The removable part of an RF matching box; it closes the floor, both long sides and the rear end.

- Datum: x from the mounting face at the front, y from the centre plane, z from the box's underside.
- The chassis is 73 mm wide, ends at x = 108.4 and has its top at z = 72. Its top edges are rounded by 2.4 mm.
- M3 nuts in both sides: x = 15 and 96, z = 64.3. The chassis is left bare round them. M2.5 nuts in a sill at x = 8.5, y = ±27; the sill's underside is at z = 1.5.
- Rear connectors at z = 46, y = -16 and 24, in a chassis panel that reaches down to z = 34; their plugs need 18 mm openings.
- A cable bush, 13 mm across, stands out of the +y side at x = 12, z = 41. Its cable stays connected when the cover comes off. The chassis tab that holds it covers x = 2.4 to 22.4, z = 32 to 59.
- Two trimmers are set from below at (58, 20) and (94, 1).
- Parts inside give off a few watts. No 12 mm finger may enter.
- Stay within 115 × 84 mm in plan.
- 300 a year.

One piece of 1.2 mm 5052, cut flat, bent up on three sides and powder coated, closes all four faces without joints or press tools. It is 76 mm wide outside, which leaves 0.3 mm a side to the chassis for coating and bend error. The rear wall ends at x = 110, and the sides stop at z = 71, below the chassis's top.

It slides off to the rear. The notch for the bush is therefore 15 mm wide and open at the front edge, so the cable can stay in place. The rear wall has two 18 mm openings for the plugs. The chassis's tab and panel lie close behind the notch and these openings, and keep fingers out.

Each side has 72 vents of 2.5 mm, which pass air but no finger. Two 6 mm holes in the floor admit a trimming tool.

The side screw holes are 3.8 mm, to allow for the bends. The two in the floor are countersunk, so the box can stand flat; their screw heads centre the cover on the sill. They are 3.8 mm too, because a 5.5 mm countersink down to a 2.9 mm hole would be 1.3 mm deep, more than the sheet.

Coated all over, the cover would be insulated from the chassis, though it screens the RF and can be touched. A land 10 mm across round each of the four side holes is therefore masked on both faces before coating, so that the screws earth the cover to the chassis, which is bare there too.

CAD program (build123d, mm):

```python
"""Cover. Floor, two vented sides and the end wall."""

from build123d import *

UP = (Align.CENTER, Align.CENTER, Align.MIN)
M3_LOOSE = 3.8
VENT_D = 2.5
SHEET, BEND_R = 1.2, 1.2
BOX_L = 110
BOX_W = 76
COVER_H = 71
COVER_START = 1.4
CORNER_GAP = 0.2
RELIEF = SHEET / 2  # the cover's two lower corners stay open
FOLD = SHEET + BEND_R
END_WALL = BOX_W - 2 * (SHEET + CORNER_GAP)
SILL_SCREWS = [(8.5, 27), (8.5, -27)]
COUNTERSINK = 5.5
COVER_SCREWS_X, COVER_SCREW_Z = (15, 96), 64.3  # mask a land 10 mm across round each hole, on both faces, before coating: these screws earth the cover
VENT_X, VENT_Z, VENT_PITCH, VENT_RISE, VENT_ROWS, VENT_COLUMNS = 22, 11, 4.6, 4, 13, 6
JACK_Y = -16
SOCKET_Y = 24
PANEL_Z = 46
PLUG_ROOM = 18
BUSH_X = 12
BUSH_Z = 41
NOTCH_W = 15
TUNING_HOLE = 6
TRIMMERS = [(58, 20), (94, 1)]


def fold(width, height, t=SHEET, r=BEND_R):
    """A bend that starts at x = 0 on a sheet lying on z = 0, and its upright leg."""
    with BuildPart() as part:
        with BuildSketch(Plane.XZ):
            with Locations((0, r + t)):
                Circle(r + t)
                Circle(r, mode=Mode.SUBTRACT)
                Rectangle(r + t, r + t, align=(Align.MIN, Align.MAX), mode=Mode.INTERSECT)
            with Locations((r, r + t)):
                Rectangle(t, height - r - t, align=Align.MIN)
        extrude(amount=width / 2, both=True)
    return part.part


length, width = BOX_L - FOLD - COVER_START, BOX_W - 2 * FOLD
with BuildPart() as cover:
    with Locations((COVER_START + length / 2, 0)):
        Box(length, width, SHEET, align=UP)
        for angle, reach, span in ((0, length, width), (90, width, length), (270, width, length)):
            add(Rot(0, 0, angle) * Pos(reach / 2, 0) * fold(span, COVER_H))
    with BuildSketch(Plane.XY.offset(COVER_H)):  # closed corners
        with Locations((BOX_L, 0)):
            Rectangle(SHEET, END_WALL, align=(Align.MAX, Align.CENTER))
            with GridLocations(0, BOX_W - SHEET, 1, 2):
                Rectangle(FOLD, SHEET, align=(Align.MAX, Align.CENTER))
    extrude(amount=FOLD + RELIEF - COVER_H)
    with BuildSketch(Plane.XZ):
        with Locations(*[(VENT_X + VENT_PITCH * (k + row % 2 / 2), VENT_Z + VENT_RISE * row) for row in range(VENT_ROWS) for k in range(VENT_COLUMNS - row % 2)]):
            Circle(VENT_D / 2)
        with Locations(*[(x, COVER_SCREW_Z) for x in COVER_SCREWS_X]):
            Circle(M3_LOOSE / 2)
    extrude(amount=BOX_W, both=True, mode=Mode.SUBTRACT)
    with BuildSketch(Plane.XZ):
        with Locations((0, BUSH_Z)):
            SlotCenterToCenter(2 * BUSH_X, NOTCH_W)
    extrude(amount=-BOX_W, mode=Mode.SUBTRACT)
    with Locations(*[Location((BOX_L, y, PANEL_Z), (0, 90, 0)) for y in (JACK_Y, SOCKET_Y)]):
        Hole(PLUG_ROOM / 2, SHEET)
    with Locations(*TRIMMERS):
        Hole(TUNING_HOLE / 2)
    with Locations(*[Location(at, (180, 0, 0)) for at in SILL_SCREWS]):
        CounterSinkHole(M3_LOOSE / 2, COUNTERSINK / 2, SHEET, counter_sink_angle=90)

result = cover.part
```
